- Body of an electric cylinder with 200 mm stroke. Datum: its lower face, z = 0.
- Stacked inside, from below: 3 mm spigot, 14 mm stop, 11 mm overrun, 45 mm nut, 40 mm carrier, the stroke, 9 mm overrun, 14 mm stop, 19 mm cap nose.
- The carrier runs on a guide band for a 40 mm bore. Two keys on it, 8.1 mm wide, reach 23.7 mm radius at ±y.
- End pieces: 52 mm square, with spigots of 44 mm below and 41 mm above, each 3 mm high. Four M5 screws on a 38 mm square reach 13.5 mm into each end.
- Two 4 mm round switches on the +x side, adjustable along z, near 97 and 314 mm.
- An M6 grease nipple on the +x side at z = 177.5 mm.
- Thrust 2,730 N, torque 4.3 N m.
- 60 a year; no money for a die.

The stack adds up to 355 mm, and that is the length.

A long bore with keyways and switch slots would be slow to machine. Cylinder mills sell such a section by the metre in 6063-T6: 52 mm square, 40 mm bore, two 8.2 mm keyways, six slots for 4 mm switches and four screw ports. The mill owns the die and draws bore and keyways to H11, so I buy 3 m bars and saw eight barrels from each.

Only the ends and one hole are then machined. Registers of 44 and 41 mm, 4 mm deep, centre the end pieces and let them seat on the faces. The ports are tapped M5 for 16 mm. The nipple's M6 hole goes in at half length.

The keyways reach 24 mm radius and leave 2 mm of wall behind them. The switches slide along their slots, so their trip points are set at assembly without drilling.

CAD program (CadQuery, mm):

```python
"""Barrel."""

import cadquery as cq

CORE = {3: 2.5, 4: 3.3, 5: 4.2, 6: 5, 8: 6.8}
LEAD_IN = 0.5
BARREL_W, BARREL_L, BARREL_R = 52, 355, 4
BARREL_BORE = 40  # bore and keyways are drawn to H11 by the profile's mill
PORT_SQ, PORT_THREAD = 38, 16  # M5 screw ports on the square of ISO 15552 size 40
HOUSING_REGISTER_D, CAP_REGISTER_D, REGISTER_DEEP = 44, 41, 4  # bored in the barrel's ends
KEYWAY_W, KEYWAY_OUT = 8.2, 24
SLOT_SIDE, SLOT_D, SLOT_MOUTH, SLOT_SUNK = 9.5, 4.2, 2.8, 2.8  # C-slots for 4 mm switches
SLOT_FACES = (0, 90, 270)
NIPPLE_AT = BARREL_L / 2


def barrel_profile():
    """A drawn electric-cylinder profile, as it is sold by the metre: bore, two keyways, six switch slots and four screw ports."""
    keyways = (
        cq.Workplane("XY")
        .rect(KEYWAY_W, 2 * KEYWAY_OUT)
        .extrude(BARREL_L)
        .edges("|Z")
        .fillet(0.4)
    )
    sides = [-SLOT_SIDE, SLOT_SIDE]
    slots = (
        cq.Workplane("XY")
        .pushPoints([(BARREL_W / 2 - SLOT_SUNK, side) for side in sides])
        .circle(SLOT_D / 2)
        .extrude(BARREL_L)
        .union(
            cq.Workplane("XY")
            .pushPoints([(BARREL_W / 2, side) for side in sides])
            .rect(2 * SLOT_SUNK, SLOT_MOUTH)
            .extrude(BARREL_L)
        )
    )
    profile = (
        cq.Workplane("XY")
        .rect(BARREL_W, BARREL_W)
        .extrude(BARREL_L)
        .edges("|Z")
        .fillet(BARREL_R)
        .cut(cq.Workplane("XY").circle(BARREL_BORE / 2).extrude(BARREL_L))
        .cut(keyways)
        .cut(cq.Workplane("XY").rarray(PORT_SQ, PORT_SQ, 2, 2).circle(CORE[5] / 2).extrude(BARREL_L))
    )
    for face in SLOT_FACES:
        profile = profile.cut(slots.rotate((0, 0, 0), (0, 0, 1), face))
    return profile


def end_register(diameter):
    """The register with its lead-in, up from the origin."""
    r = diameter / 2
    return (
        cq.Workplane("XZ")
        .polyline([(0, 0), (r + LEAD_IN, 0), (r, LEAD_IN), (r, REGISTER_DEEP), (0, REGISTER_DEEP)])
        .close()
        .revolve(360, (0, 0, 0), (0, 1, 0))
    )


def top(tool):
    """Turns a tool for the lower end over to the upper end."""
    return tool.rotate((0, 0, 0), (1, 0, 0), 180).translate((0, 0, BARREL_L))


port_threads = cq.Workplane("XY").rarray(PORT_SQ, PORT_SQ, 2, 2).circle(5 / 2).extrude(PORT_THREAD)
nipple_hole = cq.Workplane("YZ", origin=(BARREL_W / 2, 0, NIPPLE_AT)).circle(6 / 2).extrude(-BARREL_W / 2)

result = (
    barrel_profile()
    .cut(end_register(HOUSING_REGISTER_D))
    .cut(port_threads)
    .cut(top(end_register(CAP_REGISTER_D)))
    .cut(top(port_threads))
    .cut(nipple_hole)
)
```
